A robot head stands on a turning post. Datum: the turning axis, at the post's underside. Two a year, in plain view.

- Below: a spindle with a 16 mm pilot, 3 mm high, and four M3 threads on a 60 mm circle, at 45° to the front. The foot should cover a 72 mm hole and fit a 104 mm recess.
- On top, 110 mm up: a cap with M3 screws 20.6 mm to each side and 2.7 mm ahead, and 12 mm to each side and 29 mm behind; also 2.5 mm pegs 18 mm to each side and 30.5 mm behind.
- From the cap hang two motors, down to 13 mm. Their cases reach 17 mm to each side and 15 mm behind; their cranks reach 26 mm to each side and 26 mm behind. Two leads leave rearward.
- A 7 mm spring hooks on 38 mm behind and 77 mm up, pulling up with 19 N.
- In the deepest nod the open jaw comes within 12 mm of the axis, 76 mm up, and the lower lip's motor bracket inside it within 7.7 mm, 85 to 90 mm up.
- Neck torque 2 N m.

The motors make the post a hollow shell that opens upward. I print it upright in PA12 powder, which then runs out of the top.

The column is 60 mm wide with 2.5 mm walls, so the cranks have 1.5 mm beside them. Three ribs run up the front. At the foot they make it 57 mm deep, and they sweep back to 6.5 mm ahead of the axis near the top, which clears the open jaw. On a section this large, 2 N m stays under 1 MPa.

The flange is 100 mm across and 5 mm thick. Its rear two screws lie inside the column and are driven through the open top with a long driver.

Near the top the walls thicken into bosses for four brass inserts, and two blind holes locate the pegs. A groove 11 mm wide down the back makes room for the spring, whose eye stands on a gusset. Beside it a rounded hole lets the leads out, with a bridge for a cable tie. A pocket in each side opens onto the upper motor.

The part in CadQuery (millimetres):

```python
"""Post. Its underside lies at z = 171, the turning axis is x = y = 0, and the front looks along -y."""

import math
import cadquery as cq

PRINT_PLAY = 0.3
END_PLAY = 0.2
CLEAR = {2: 2.4, 2.9: 3.4, 3: 3.4, 5: 5.5}
INSERT_D = 4
INSERT_L = 5
NECK_Y = 7.5
POST_HALF, POST_Y, POST_CORNERS, POST_TOP, POST_WALL = 30, (-3, 34), (8, 12), 281, 2.5
POST_RIBS, THROAT = [(0, 14, 220), (20, 8, 900), (-20, 8, 900)], (-6.5, 260)
POST_GROOVE = (11, 28)  # width and floor of the groove for the balance spring
POCKET_AT, POCKET = (10.5, 267), (18, 22)  # in each side of the post, over the upper servo
YOKE_SCREWS = [(20.6, -2.7), (12, 29)]
YOKE_PEG = (18, 30.5)
YOKE_PEG_D = 2.5
LEAD_HOLE = (11, 6.5)  # passes the neck servos' plugs
SPRING_EYES, SPRING_EYE_D, SPRING_LUG = ((35, 309), (38, 248)), 2, 2.4  # y, z on the head and on the post
FLANGE_D, FLANGE_THICK, FLANGE_GAP, FLANGE_PITCH = 100, 5, 1, 60
SPINDLE_PILOT = (16, 3)
PROFILE, RAIL, FOOT_H = 20, 140, 5
FRAME_Z = FOOT_H + RAIL + PROFILE
TOP_Z = FRAME_Z + 5
NECK_TIE = {"at": (-13, POST_Y[1] + 2.5, 238), "along": (0, 1, 0), "foot": (0, 0, -1), "radius": 1.7, "reach": 6}


def tie_bridge(at, along, foot, radius, reach):
    plane = cq.Workplane(cq.Plane(at, along, foot))
    upright = (True, True, False)
    bridge = plane.workplane(offset=radius).box(8, 4, reach + 1.5 - radius, centered=upright)
    return bridge.cut(plane.workplane(offset=radius + 1.6).box(3.4, 6, 1.6, centered=upright))


def both(points):
    return [*points, *((-x, y) for x, y in points)]


def spring_eye(at, *root):
    """A gusset from two points (y, z) of its root to the eye that the balance spring is hooked in."""
    y, z = at
    way = math.copysign(1, root[1][1] - z)
    return (
        cq.Workplane("YZ", origin=(-SPRING_LUG / 2, 0, 0))
        .polyline([*root, (y + 2, z + way * 2.5), (y - 2, z - way * 2.5)])
        .close()
        .extrude(SPRING_LUG)
        .moveTo(y, z)
        .circle((SPRING_EYE_D + 5) / 2)
        .extrude(SPRING_LUG)
        .moveTo(y, z)
        .circle(SPRING_EYE_D / 2)
        .cutBlind(SPRING_LUG)
        .edges(cq.selectors.RadiusNthSelector(0))
        .chamfer(0.8)
    )


def post_form(depth):
    """The ribbed column, depth under its outside."""
    (front, back), (wide, groove), floor = POST_Y, POST_GROOVE, TOP_Z + FLANGE_GAP + FLANGE_THICK
    height = POST_TOP - floor
    channel = (
        cq.Workplane(origin=(0, back, floor))
        .rect(wide + 2 * depth, 2 * (back - groove + depth))
        .extrude(height)
        .edges("|Z")
        .fillet(2 + depth)
    )
    column = (
        cq.Workplane(origin=(0, (front + back) / 2, floor))
        .rect(2 * (POST_HALF - depth), back - front - 2 * depth)
        .extrude(height)
        .edges("|Z and <Y")
        .fillet(POST_CORNERS[0] - depth)
        .edges("|Z and >Y")
        .fillet(POST_CORNERS[1] - depth)
        .cut(channel)
        .edges("|Z and >Y")
        .filter(lambda e: abs(e.Center().x) < wide)
        .fillet(1)
    )
    for x, radius, sweep in POST_RIBS:
        ring = cq.Solid.makeTorus(
            sweep + radius, radius - depth, cq.Vector(x, THROAT[0] - sweep, THROAT[1]), cq.Vector(1, 0, 0)
        )
        rib = (
            cq.Workplane(origin=(0, -FLANGE_D / 2, floor))
            .box(2 * POST_HALF, NECK_Y + FLANGE_D / 2, height, centered=(True, False, False))
            .intersect(cq.Workplane(obj=ring))
        )
        column = column.union(rib)
    return column


foot, column, hollow = TOP_Z + FLANGE_GAP, post_form(0), post_form(POST_WALL)
floor, groove, eye = foot + FLANGE_THICK, POST_GROOVE[1], SPRING_EYES[1]
top = cq.Workplane(origin=(0, 0, POST_TOP))

room = hollow.copyWorkplane(top).pushPoints(both([*YOKE_SCREWS, YOKE_PEG])).hole(2 * INSERT_D, 8)

pocket = cq.Workplane(origin=(0, *POCKET_AT)).box(FLANGE_D, *POCKET).edges("|X").fillet(1)
lead_hole = (
    cq.Workplane(origin=(NECK_TIE["at"][0], POST_Y[1] - POST_WALL - 1, NECK_TIE["at"][2] + 1))
    .box(LEAD_HOLE[0], POST_WALL + 1, LEAD_HOLE[1], centered=(True, False, True))
    .edges("|Y")
    .fillet(2.5)
)

post = (
    cq.Workplane(origin=(0, 0, foot))
    .circle(FLANGE_D / 2)
    .extrude(FLANGE_THICK)
    .faces(">Z")
    .edges()
    .fillet(2)
    .union(column)
    .cut(room)
    .cut(pocket)
    .cut(lead_hole)
    .union(tie_bridge(**NECK_TIE))
    .union(spring_eye(eye, (groove, eye[1] + 3), (groove, eye[1] - 9)))
)

peg_d, spindle_d, lead = YOKE_PEG_D + END_PLAY, SPINDLE_PILOT[0] + PRINT_PLAY, 0.4
post = (
    post.copyWorkplane(top)
    .pushPoints(both(YOKE_SCREWS))
    .hole(INSERT_D, INSERT_L + 1)
    .pushPoints(both([YOKE_PEG]))
    .cskHole(peg_d, peg_d + 2 * lead, 90, YOKE_PEG_D + 0.5)
)
post = (
    post.copyWorkplane(cq.Workplane(cq.Plane((0, 0, foot), (1, 0, 0), (0, 0, -1))))
    .pushPoints([(0, 0)])
    .cskHole(spindle_d, spindle_d + 2 * lead, 90, FLANGE_THICK)
)
post = (
    post.copyWorkplane(cq.Workplane(origin=(0, 0, floor)))
    .polarArray(FLANGE_PITCH / 2, 45, 360, 4)
    .cboreHole(CLEAR[3], 6.2, 2, FLANGE_THICK)
)

result = post
```
